At the top of a robot's upper arm, this part holds the elbow's motor and reducer. Datum: the elbow axis is z, and the arm tube's centre line is z 0, toward -x.

- Tube: 120 mm, its end at x -100, turned for 40 mm to suit a 119.5 mm bore. Four M6 threads at x -124, 30° and 60° either side of +z.
- Reducer output: face at z 47, 105 mm diameter, six M10 threads on a 66 mm circle, 8 mm dowel at x 33.
- Motor: 80 mm frame on a ring of 114 mm, whose face is at z -3; pilot 88 mm, four M5 screws on 100 mm. Its gear, up to 30 mm, runs on the axis. Two leads come up the tube.
- The elbow turns above z 52 within 86 mm of its axis, and beyond that folds back over the tube above z 90, but leaves radii 68 to 88 mm free up to z 63 near the stops.
- Two stop slugs, 10 x 18 mm with 6 x 6 mm spigots, lie across the radius at 78.5 mm, z 56.5, tips 24° either side of -x. Each takes 5.3 kN at peak torque, and 9.2 kN on average while an overrun of 55 J crushes it by 6 mm.
- Peak torque 412 N m. Grease behind the reducer.
- A clip for the wrist's cable takes an M5 screw at x -124, on a flat at z 72. A 4 mm zero hole at z 30 faces +y, as the elbow's own does at its zero.
- 200 yearly.

Motor and reducer share one axis, so one body can carry both, one on each side. I make the hub as a sand casting in A356-T6 with one core, milled from three sides.

The web is 22 mm thick under the reducer. Six M10 screws at 35 kN each hold 6 x 35 x 0.15 x 33 = 1,040 N m by friction, against 412. The dowel's slot points at the axis, so only the 105 mm recess centres the joint.

The motor stands in an open pocket of 60 mm radius, 3 mm clear of its ring. A cored way from the tube opens into this pocket and lets the leads out beside the motor. The greased bore behind the ring stays closed to it, with a plugged port in the side.

A 150 mm collar takes the tube over 40 mm, with four screws besides the bond. On the reducer's side a block rises to z 62, inside the elbow's free zone, and gives each slug a milled face and a hole.

CAD program (CadQuery, mm):

```python
"""Upper hub."""

import math
import cadquery as cq

M5_PITCH, M5_TAP_DRILL = 0.8, 4.2
M6_CLEARANCE, M10_CLEARANCE = 6.6, 11
COUNTERSINK = 2.24  # ISO 10642: head over thread diameter
DRILL_POINT, JIG_POINT = 140, 118  # of carbide drills, and of the twist drills used in a jig
LEAD_IN = 0.5  # chamfer on every seat and spigot
STOCK = 3  # left on the castings for machining
LOFT_DRAFT = 1.5
PRINT_L = 35  # cores run this far out of a casting's mouth
PLUG_D = 10
PLUG_PITCH = 1
PLUG_TAP = 10
DOWEL_D, DOWEL_L = 8, 24
DOWEL_TRAVEL = 1  # a pilot centres each link, so its dowel only clocks it, in a slot that points at the axis
STOP_CUTTER = 20
ZERO_D, ZERO_DEPTH = 4, 4

REDUCER_CARRIER, REDUCER_OUTPUT_PCD = 105, 66
ADAPTER_D, ADAPTER_PILOT, ADAPTER_PCD = 114, 88, 100
ARM_TUBE_D = 120
COLLAR_D = 150
SKIM = 0.5  # turned off the ends of a drawn tube
ARM_SOCKET_D = ARM_TUBE_D - SKIM
UPPER_END = -140
UPPER_SOCKET = 40
SOCKET_SCREW_ANGLES = (-60, -30, 30, 60)  # from +z, the reducer's side
UPPER_SCREW_X = UPPER_END + 16
UPPER_R, UPPER_PARTING, UPPER_BACK_Z = 72, 0, 50
UPPER_ROWS = [(UPPER_END - STOCK, 75, -75, 75, 2, 2), (-116, 75, -75, 75, 2, 2), (-95, 75, -70, 69, 2.1, 2.3), (-65, 75, -53, 57, 2.8, 3.2), (-35, 74, -32, 53, 4, 4.5),
              (-12, 73, -21, 53, 5, 5.5), (UPPER_R, UPPER_R, -19, 53, 6, 6)]
UPPER_POCKET_R, UPPER_POCKET_FLOOR, UPPER_POCKET_W, UPPER_POCKET_SILL, UPPER_POCKET_CORNER = 60, -3, 104, -93, 30
UPPER_WINDOW_D, UPPER_WINDOW_X, UPPER_WINDOW_ROOF = 100, -80, 38  # the motor's leads come out of the tube here
UPPER_ROOM_END, UPPER_ROOM_FLOOR, UPPER_ROOM_R = -40, 5, 58  # cored on round the adapter's screws
BUFFER_LENGTH, BUFFER_SPIGOT, BUFFER_SPIGOT_L = 18, 6, 6
ELBOW_STOP_R, ELBOW_STOP_Z, ELBOW_STOP_ANGLE = 78.5, 56.5, 24
STOP_BLOCK_FROM, STOP_BLOCK_TO, STOP_BLOCK_W, STOP_BLOCK_TOP, ELBOW_STOP_FACE = 68, 87, 46, 62, 16  # from the axis; width as cast; height; flat under a buffer
UPPER_WEB = 22
UPPER_CARRIER = UPPER_BACK_Z - 3
UPPER_CLIP_Z = 72


def polar(radius, angle):
    t = math.radians(angle)
    return cq.Vector(radius * math.cos(t), radius * math.sin(t), 0)


def up(z, x=0, y=0):
    return cq.Plane(origin=(x, y, z), xDir=(1, 0, 0), normal=(0, 0, 1))


def down(z, x=0, y=0):
    return cq.Plane(origin=(x, y, z), xDir=(1, 0, 0), normal=(0, 0, -1))


def behind(x, y=0, z=0):
    return cq.Plane(origin=(x, y, z), xDir=(0, 1, 0), normal=(-1, 0, 0))


def around(x, radius, angle):
    """A face on a round link about x, angle degrees from +z toward +y."""
    way = cq.Vector(0, math.sin(math.radians(angle)), math.cos(math.radians(angle)))
    return cq.Plane(origin=way * radius + cq.Vector(x, 0, 0), xDir=(1, 0, 0), normal=way)


def radial(radius, angle, z):
    """A face that looks away from the z axis."""
    return cq.Plane(origin=polar(radius, angle) + cq.Vector(0, 0, z), xDir=(0, 0, 1), normal=polar(1, angle))


def beyond(angle, radius, along, z):
    """A face that looks back at the ray from the z axis at this angle, from so far beside it."""
    out, way = polar(1, angle), polar(1, angle + 90)
    return cq.Plane(origin=out * radius + way * along + cq.Vector(0, 0, z), xDir=out, normal=way * -math.copysign(1, along))


def along_stop(face, z, out=0):
    """A level plane at height z, so far in front of a stop's face, with x along that face."""
    origin = face.origin + face.zDir * out
    return cq.Plane(origin=(origin.x, origin.y, z), xDir=face.zDir.cross(cq.Vector(0, 0, 1)), normal=(0, 0, 1))


def section(x, y0, y1, z0, z1, above, below, mid, slope):
    """The outline across X at x: y0 to y1 wide at height mid, z0 to z1 high. above, below: 2 is an ellipse, 6 nearly square. Both halves lean in by slope, the draft."""
    y, half, edges = (y0 + y1) / 2, (y1 - y0) / 2, []
    for high, power in ((z1 - mid, above), (z0 - mid, below)):
        lean = min(slope * abs(high), 0.6 * half)
        turns = [k * math.pi / 400 for k in range(401)]
        rise = [abs(math.sin(t)) ** (2 / power) if 0 < k < 400 else 0 for k, t in enumerate(turns)]
        fine = [cq.Vector(x, y + (half - lean * r) * math.copysign(abs(math.cos(t)) ** (2 / power), math.cos(t)), mid + high * r) for t, r in zip(turns, rise)]
        legs = [b - a for a, b in zip(fine, fine[1:])]
        run = [0]
        for a, b in zip([legs[0], *legs], legs):
            run.append(run[-1] + b.Length + 20 * a.getAngle(b))  # points lie closer in the corners
        points = [fine[0]]
        for k in range(1, 12):
            s = run[-1] * k / 12
            i = max(j for j, r in enumerate(run) if r <= s)
            points.append(fine[i] + (fine[i + 1] - fine[i]) * ((s - run[i]) / (run[i + 1] - run[i])))
        points.append(fine[-1])
        ways = [cq.Vector(0, -lean, way * high).normalized() * (points[1] - points[0]).Length for way in (1, -1)]
        edges.append(cq.Edge.makeSpline(points, tangents=ways, parameters=list(range(13)), scale=False))
    return cq.Wire.assembleEdges(edges)


def rounded(row, depth):
    """Rows that close an end over depth, as a barrel about Z."""
    x, y0, y1, z0, z1, above, below, mid = row
    out = []
    for f in (0.12, 0.2, 0.3, 0.4, 0.5, 0.6, 0.7, 0.8, 0.87, 0.93, 0.97, 0.99, 1):
        fz = 1 - (1 - f) ** 4 * 1.3
        out.append((x + depth * (1 - math.sqrt(1 - f * f)), y0 * f, y1 * f, mid + (z0 - mid) * fz, mid + (z1 - mid) * fz, above, below, mid))
    return out


def even(rows):
    """Rows at even steps, on curves that pass through the given ones and never overshoot them."""
    steps = [math.hypot(b[0] - a[0], max(abs(v - u) for u, v in zip(a[1:5], b[1:5]))) for a, b in zip(rows, rows[1:])]
    rates = [[(v - u) / h for u, v in zip(a, b)] for a, b, h in zip(rows, rows[1:], steps)]
    slopes = [rates[0], *([2 * p * q / (p + q) if p * q > 0 else 0 for p, q in zip(a, b)] for a, b in zip(rates, rates[1:])), rates[-1]]
    out, count = [], min(max(round(sum(steps) / 12), 20), 40)
    for i in range(count):
        s, k = i * sum(steps) / (count - 1), 0
        while k < len(steps) - 1 and s > steps[k]:
            s, k = s - steps[k], k + 1
        t, h = s / steps[k], steps[k]
        out.append([(1 + 2 * t) * (1 - t) ** 2 * a + t * (1 - t) ** 2 * h * p + t * t * (3 - 2 * t) * b + t * t * (t - 1) * h * q
                    for a, b, p, q in zip(rows[k], rows[k + 1], slopes[k], slopes[k + 1])])
    return out


def body(rows, mid, end, draft):
    """A smooth solid along X through rows (x, half width, z0, z1, fullness above, fullness below), parted at z = mid.
    end: depth of the barrel that closes it inside the last x."""
    rows = [(x, -half, half, z0, z1, above, below, mid) for x, half, z0, z1, above, below in rows]
    rows = even(rows[:-1] + rounded(rows[-1], -end)[::-1])
    near = [(rows[max(k - 1, 0)], rows[min(k + 1, len(rows) - 1)]) for k in range(len(rows))]
    steep = [min(math.hypot(1, (b[2] - a[2]) / (b[0] - a[0])), 4) for a, b in near]  # a side that runs in toward an end needs more lean for the same draft
    return cq.Solid.makeLoft([section(*row, math.tan(math.radians(draft)) * s) for row, s in zip(rows, steep)])


def turned(face, outline, spots=((0, 0),)):
    """Revolves an outline of (diameter, z) about the face's normal, at each spot."""
    tool = cq.Workplane("XZ").polyline([(d / 2, z) for d, z in outline]).close().revolve(360, (0, 0, 0), (0, 1, 0)).val()
    return cq.Workplane(face).pushPoints(list(spots)).eachpoint(lambda loc: tool.moved(loc), True)


def seat(face, faced, steps=(), above=30):
    """A faced flat with stepped bores (diameter, depth, lead-in) below it."""
    outline, top = [(0, above), (faced, above), (faced, 0)], 0
    for d, depth, lead_in in steps:
        outline += [(d + 2 * LEAD_IN, top), (d, top - LEAD_IN)] if lead_in else [(d, top)]
        top = -depth
        outline.append((d, top))
    return turned(face, outline + [(0, top)])


def tip(d, point):
    return d / 2 / math.tan(math.radians(point / 2))


def blind(face, d, depth, point):
    return turned(face, [(0, 2), (d, 2), (d, -depth), (0, -depth - tip(d, point))])


# a round recess about the joint that runs out to a flat sill
sill_y = UPPER_POCKET_W / 2
touch = polar(
    UPPER_POCKET_R,
    math.degrees(math.atan2(sill_y, UPPER_POCKET_SILL) - math.acos(UPPER_POCKET_R / math.hypot(UPPER_POCKET_SILL, sill_y))),
)
pocket_outline = (
    cq.Workplane(down(UPPER_POCKET_FLOOR))
    .moveTo(UPPER_POCKET_SILL, -sill_y)
    .lineTo(UPPER_POCKET_SILL, sill_y)
    .lineTo(touch.x, touch.y)
    .threePointArc((UPPER_POCKET_R, 0), (touch.x, -touch.y))
    .close()
    .val()
)
pocket_corners = [v for v in pocket_outline.Vertices() if v.X < UPPER_POCKET_SILL + 1]
motor_pocket = (
    cq.Workplane(down(UPPER_POCKET_FLOOR))
    .newObject([pocket_outline.fillet2D(UPPER_POCKET_CORNER, pocket_corners)])
    .toPending()
    .extrude(80, taper=-1.5)
)

# block of the elbow's stop slugs
stop_block = (
    cq.Workplane(up(UPPER_BACK_Z - STOCK, -(STOP_BLOCK_FROM + STOP_BLOCK_TO) / 2))
    .placeSketch(cq.Sketch().rect(STOP_BLOCK_TO - STOP_BLOCK_FROM + 4 * STOCK, STOP_BLOCK_W).vertices().fillet(3))
    .extrude(STOP_BLOCK_TOP - UPPER_BACK_Z + 2 * STOCK, taper=LOFT_DRAFT)
)

upper_hub_skin = (
    cq.Workplane(obj=body(UPPER_ROWS, UPPER_PARTING, UPPER_R, LOFT_DRAFT))
    .cut(motor_pocket)
    .union(stop_block)
)

window = (
    cq.Workplane("YZ", origin=(UPPER_END, 0, 0))
    .circle(UPPER_WINDOW_D / 2)
    .extrude(UPPER_WINDOW_X - UPPER_END)
    .cut(cq.Workplane(up(UPPER_WINDOW_ROOF)).rect(400, 400).extrude(50))
)
upper_hub_room = (
    cq.Workplane("YZ", origin=(UPPER_WINDOW_X, 0, 0))
    .circle(UPPER_WINDOW_D / 2)
    .extrude(UPPER_ROOM_END - UPPER_WINDOW_X)
    .intersect(cq.Workplane(up(UPPER_ROOM_FLOOR)).rect(400, 400).extrude(UPPER_WINDOW_ROOF - UPPER_ROOM_FLOOR))
    .cut(cq.Workplane("XY").circle(UPPER_ROOM_R).extrude(UPPER_BACK_Z))
    .union(window)
    .union(
        cq.Workplane("YZ", origin=(UPPER_END - PRINT_L, 0, 0))
        .circle(ARM_TUBE_D / 2 - STOCK)
        .extrude(PRINT_L + UPPER_SOCKET - STOCK)
    )
)

hub = upper_hub_skin.cut(upper_hub_room)

# seats
hub = (
    hub.cut(seat(down(UPPER_POCKET_FLOOR), ADAPTER_D + 2,
                 [(ADAPTER_PILOT, UPPER_CARRIER - UPPER_WEB - UPPER_POCKET_FLOOR, True), (34, UPPER_CARRIER - UPPER_POCKET_FLOOR, False)]))
    .cut(seat(up(UPPER_BACK_Z), 2 * STOP_BLOCK_FROM, [(REDUCER_CARRIER, UPPER_BACK_Z - UPPER_CARRIER, True)]))
    .cut(seat(up(STOP_BLOCK_TOP), 2 * STOP_BLOCK_TO))
    .cut(seat(behind(UPPER_END), COLLAR_D + 4, [(ARM_SOCKET_D, UPPER_SOCKET, True)]))
    .cut(seat(up(UPPER_CLIP_Z, UPPER_SCREW_X), 40))
)

# way of the elbow's rim
rim_r, rim_end = STOP_BLOCK_TO - STOP_CUTTER / 2, 185 - ELBOW_STOP_ANGLE
inner, outer = rim_r - STOP_CUTTER / 2, rim_r + STOP_CUTTER / 2
rim_start = polar(outer, -rim_end)
hub = hub.cut(
    cq.Workplane(up(UPPER_BACK_Z))
    .moveTo(rim_start.x, rim_start.y)
    .threePointArc((outer, 0), polar(outer, rim_end))
    .threePointArc(polar(rim_r, rim_end) + polar(STOP_CUTTER / 2, rim_end + 90), polar(inner, rim_end))
    .threePointArc((inner, 0), polar(inner, -rim_end))
    .threePointArc(polar(rim_r, -rim_end) + polar(STOP_CUTTER / 2, -rim_end - 90), rim_start)
    .close()
    .extrude(STOP_BLOCK_TOP)
)

# elbow stops, each with the hole of its buffer
for side in (1, -1):
    stop = beyond(180 - side * ELBOW_STOP_ANGLE, ELBOW_STOP_R, side * BUFFER_LENGTH, ELBOW_STOP_Z)
    hub = hub.cut(
        cq.Workplane(along_stop(stop, UPPER_BACK_Z, STOP_CUTTER / 2))
        .slot2D(ELBOW_STOP_FACE + STOP_CUTTER, STOP_CUTTER)
        .extrude(STOP_BLOCK_TOP)
    )
    hub = hub.cut(blind(stop, BUFFER_SPIGOT, BUFFER_SPIGOT_L + 1, JIG_POINT))

# carrier screws and dowel slot
hub = hub.cut(
    cq.Workplane(up(UPPER_CARRIER))
    .polarArray(REDUCER_OUTPUT_PCD / 2, 30, 360, 6)
    .circle(M10_CLEARANCE / 2)
    .extrude(-UPPER_WEB)
)
hub = hub.cut(
    cq.Workplane(up(UPPER_CARRIER, REDUCER_OUTPUT_PCD / 2))
    .slot2D(DOWEL_TRAVEL + DOWEL_D, DOWEL_D)
    .extrude(-(DOWEL_L / 2 + 1))
)

# tapped holes of the motor's adapter
thread_l = 12
drill_l = thread_l + 3 * M5_PITCH
r = ADAPTER_PCD / 2
hub = hub.cut(
    turned(
        down(UPPER_POCKET_FLOOR),
        [(0, 2), (5, 2), (5, -thread_l), (M5_TAP_DRILL, -thread_l), (M5_TAP_DRILL, -drill_l), (0, -drill_l - tip(M5_TAP_DRILL, DRILL_POINT))],
        [(r, 0), (0, r), (-r, 0), (0, -r)],
    )
)

# clip screw
hub = hub.cut(cq.Workplane(up(UPPER_CLIP_Z, UPPER_SCREW_X)).circle(5 / 2).extrude(-13))

# grease port
port_l = UPPER_R - ADAPTER_PILOT / 2 + 1
port_d = PLUG_D - PLUG_PITCH
hub = hub.cut(
    turned(radial(UPPER_R, 90, 19), [(0, 2), (PLUG_D, 2), (PLUG_D, -PLUG_TAP), (port_d, -PLUG_TAP), (port_d, -port_l), (0, -port_l)])
)

# countersunk screws of the arm tube's socket
head = COUNTERSINK * 6
screw_l = (COLLAR_D - ARM_TUBE_D) / 2 + 1
for angle in SOCKET_SCREW_ANGLES:
    hub = hub.cut(
        turned(
            around(UPPER_SCREW_X, COLLAR_D / 2, angle),
            [(0, 2), (head + 4, 2), (M6_CLEARANCE, (M6_CLEARANCE - head) / 2), (M6_CLEARANCE, -screw_l), (0, -screw_l)],
        )
    )

# zero hole
hub = hub.cut(blind(radial(UPPER_R - 1, 90, 30), ZERO_D, ZERO_DEPTH, JIG_POINT))

result = hub
```
